Camera mounts on a small drone hang from 10 mm carbon tubes. Each tube passes through two plastic hangers, and in each of them a soft bush is needed to hold it and keep motor vibration from the camera.

- The hanger is a flat ring, 3 mm thick, with a 14 mm hole on the tube's axis. The bush must go in by hand and stay there while the tube is pushed through.
- The hanger's foot begins 9.2 mm above the axis, so the bush must stay within that.
- The tube must not slide in flight, but must still push through by hand.
- Load: 6.2 N downward in a hard landing.
- Outdoors, in strong sun.
- 12,000 a year.

EPDM stands up to sun and ozone, so I use it here rather than natural rubber. The bush is pressed and cured in a mould that parts through its axis, round two pins that meet in the bore.

A groove fits the hanger exactly, 14 mm in diameter and 3 mm wide. The lips on either side are 2 mm thick and stand 1.1 mm above it: low enough to fold through the hole by hand. That they hold while the tube drags on them is still to be tested. At 16.2 mm across they stay inside the room under the foot.

The bore is 9.8 mm, so the 10 mm tube stretches it slightly and is held by friction. Between tube and hanger lie about 2 mm of rubber to take up vibration. Rounded edges of 0.8 mm lead the tube in.

The model, in build123d:

```python
"""Grommet."""

from build123d import *

HANGER_T = 3
HANGER_BORE = 14
GROMMET_OD, GROMMET_FLANGE, GROMMET_BORE = 16.2, 2, 9.8  # a tube pushes through the bushes of its two hangers with about 55 N in all
ON_FLOOR = (Align.CENTER, Align.CENTER, Align.MIN)


def ring(outer, inner, length):
    with BuildPart() as part:
        Cylinder(outer / 2, length, align=ON_FLOOR)
        Hole(inner / 2)
    return part.part


half = HANGER_T / 2 + GROMMET_FLANGE
with BuildPart() as grommet:
    with Locations((0, 0, -half)):
        add(ring(GROMMET_OD, GROMMET_BORE, 2 * half))
    fillet(grommet.edges().filter_by(GeomType.CIRCLE), 0.8)
    with Locations((0, 0, -HANGER_T / 2)):
        add(ring(GROMMET_OD + 2, HANGER_BORE, HANGER_T), mode=Mode.SUBTRACT)

result = grommet.part
```
